Four uprights carry the upper frame of a field robot on its lower frame. Heights are from the ground. Each upright stands on a 10 mm steel plate whose top is at 494 mm, and ends under a 40 mm square steel tube, 3 mm thick, whose underside is at 718 mm. A second tube of that section, lying from 484 to 524 mm, butts against one side of it. Both tubes share one vertical middle plane with the upright. It is joined to all three for good, and each joint is closed all round.

Worst load on one upright: 2 kN up or down with the robot's arms stretched out, and 300 N sideways at its top. It stands inside the covers, dry but not heated. We need 40 a year.

The gap between plate and upper tube is 718 - 494 = 224 mm, so that is the length, with both ends sawn square. I take the same 40 × 40 × 3 tube in S235 as the neighbours have: the faces line up, and the weld can run round the joint without a step.

Strength doesn't set the section. 2 kN on about 430 mm² is 5 MPa. 300 N sideways, with both ends held, bends it by 300 × 224 / 2 = 34 N m, some 7 MPa.

Welding shuts both ends, and the air inside would expand and blow through the last of the weld. A 5.5 mm vent through one wall at mid-height lets it out. It is the only hole.

CAD program (CadQuery, mm):

```python
"""Post, drawn lying along X, with its mid-height at the origin."""

import cadquery as cq

BOTTOM_Z = 480
TOP_Z = 765
COVER_T = 2
DECK_GAP = 7
FLOOR_Z = BOTTOM_Z + COVER_T
FLOOR_T = 2
PLATE_Z = FLOOR_Z + FLOOR_T
PLATE_T = 10
PLATE_TOP, FRAME_TOP = PLATE_Z + PLATE_T, TOP_Z - DECK_GAP
TUBE = 40
TUBE_WALL = 3
TUBE_R = 4.5


def square_tube(length, side=TUBE, wall=TUBE_WALL, radius=TUBE_R):
    """EN 10219, along X."""
    bore = side - 2 * wall
    inside = cq.Workplane("XY").box(length, bore, bore).edges("|X").fillet(radius - wall)
    return cq.Workplane("XY").box(length, side, side).edges("|X").fillet(radius).cut(inside)


POST_H = FRAME_TOP - TUBE - PLATE_TOP
POST_VENT_D = 5.5  # for welding

result = (
    square_tube(POST_H)
    .faces(">Z")
    .workplane(origin=(0, 0, 0))
    .hole(POST_VENT_D, TUBE_WALL)
)
```
